- Holds four position probes around a levitated shaft, 49 mm across. Used at two heights, either way up.
- Datum: end face z = 0, angles from one probe.
- Probes: M6 × 0.75, 12 mm long, at 90° steps, tips 25 mm from the axis. Their 1.13 mm coax leads must turn and run along the axis or round the ring.
- An 80 mm touchdown bearing may rest on z = 0; its parts within 74 mm must turn free.
- A magnet core stands against the face at z = 20. Its coils rise 4.7 mm toward the ring, within 40 mm radius.
- Shrunk into an aluminium column with a 96 mm bore.
- Passing through: 5.3 mm sleeves at radius 42 mm, 45° and every 90°, and at radius 34 mm, 225°; 3 mm rods at radius 43.5 mm, ±124°.
- Vacuum; 600 a year.

Much of this ring's shape is room for leads. Aluminium 6061 expands with the column, so the shrink fit holds as both warm up. The ring is turned to 96.1 mm outside, then drilled.

An 11 mm thick web carries the four threaded probe holes. Its 53 mm bore clears the shaft by 2 mm, and the probes stand 1.5 mm out of it. Behind each probe a 10 mm axial hole lets the lead turn down. A groove 7 mm wide round the outside takes leads that go round instead.

On one side the web is set back 1 mm within 74 mm, clear of the bearing's moving parts. On the other, a thin rim leaves 8 mm of height for the coils. Lead holes are 5.5 mm and rod holes 3.1 mm. Tumbling removes burrs that could cut a lead.

The model, in OpenSCAD:

```openscad
// Sensor ring.

$fn = 192;
eps = 0.01;

WAY_D = 5.5;  // clears the 5.3 mm sleeves
EDGE = 0.5;
COLUMN_GRIP = 0.1;  // shrink fit on the diameter, made at 150 C
UPPER_BEARING = [50, 80, 16];
LIP_W = 3;
PROBE_GAP = 0.5;
CORE_D = 96;
SENSOR_T = 12;
SENSOR_H = 20;
SENSOR_BORE = 53;
PROBE_D = 6;
DISTANCE_BORE = 91;
// circle, count, start
WAYS = [84, 4, 45];  // four ways for the leads, down through the stack
PROBE_WAYS = [80, 4, 0];  // room behind each probe for its lead to turn
PROBE_WAY_D = 10;
MOTOR_WAY = 225;  // the phases have this way to themselves; the Hall cable has a hole further in
HALL_R = 34;
COAX_GROOVE_D = 76;  // round the sensor ring, from the upper probes to their ways
COAX_GROOVE_W = 7;
ROD_HOLE = 3.1;
ROD_R = 43.5;
ROD_ANGLE = 124;
JOURNAL_D = 49;

SHRUNK_D = CORE_D + COLUMN_GRIP;
CAP_BORE = UPPER_BEARING[1] - 2 * LIP_W;
COAX_GROOVE_H = (SENSOR_T - COAX_GROOVE_W) / 2;

function angles(ways) = [for (k = [0 : ways[1] - 1]) ways[2] + k * 360 / ways[1]];

module sensor_ring() {
    rotate_extrude()
        polygon([
            [SENSOR_BORE / 2, 1],
            [CAP_BORE / 2, 1],
            [CAP_BORE / 2, 0],
            [SHRUNK_D / 2 - EDGE, 0],
            [SHRUNK_D / 2, EDGE],
            [SHRUNK_D / 2, SENSOR_H - EDGE],
            [SHRUNK_D / 2 - EDGE, SENSOR_H],
            [DISTANCE_BORE / 2, SENSOR_H],
            [DISTANCE_BORE / 2, SENSOR_T],
            [SENSOR_BORE / 2, SENSOR_T]
        ]);
}

module coax_groove() {
    translate([0, 0, COAX_GROOVE_H])
        rotate_extrude()
            translate([COAX_GROOVE_D / 2, 0])
                square([(SHRUNK_D + 1 - COAX_GROOVE_D) / 2, COAX_GROOVE_W]);
}

module plain_hole(r, angle, d) {
    rotate([0, 0, angle])
        translate([r, 0, -eps])
            cylinder(d = d, h = SENSOR_H + 2 * eps);
}

module probe_hole(angle) {
    rotate([0, 0, angle])
        translate([JOURNAL_D / 2 + PROBE_GAP, 0, SENSOR_T / 2])
            rotate([0, 90, 0])
                cylinder(d = PROBE_D, h = CORE_D / 2);
}

difference() {
    sensor_ring();
    coax_groove();
    for (angle = angles(WAYS))
        plain_hole(WAYS[0] / 2, angle, WAY_D);
    for (angle = angles(PROBE_WAYS))
        plain_hole(PROBE_WAYS[0] / 2, angle, PROBE_WAY_D);
    plain_hole(HALL_R, MOTOR_WAY, WAY_D);
    for (side = [1, -1])
        plain_hole(ROD_R, side * ROD_ANGLE, ROD_HOLE);
    for (angle = angles(PROBE_WAYS))
        probe_hole(angle);
}
```
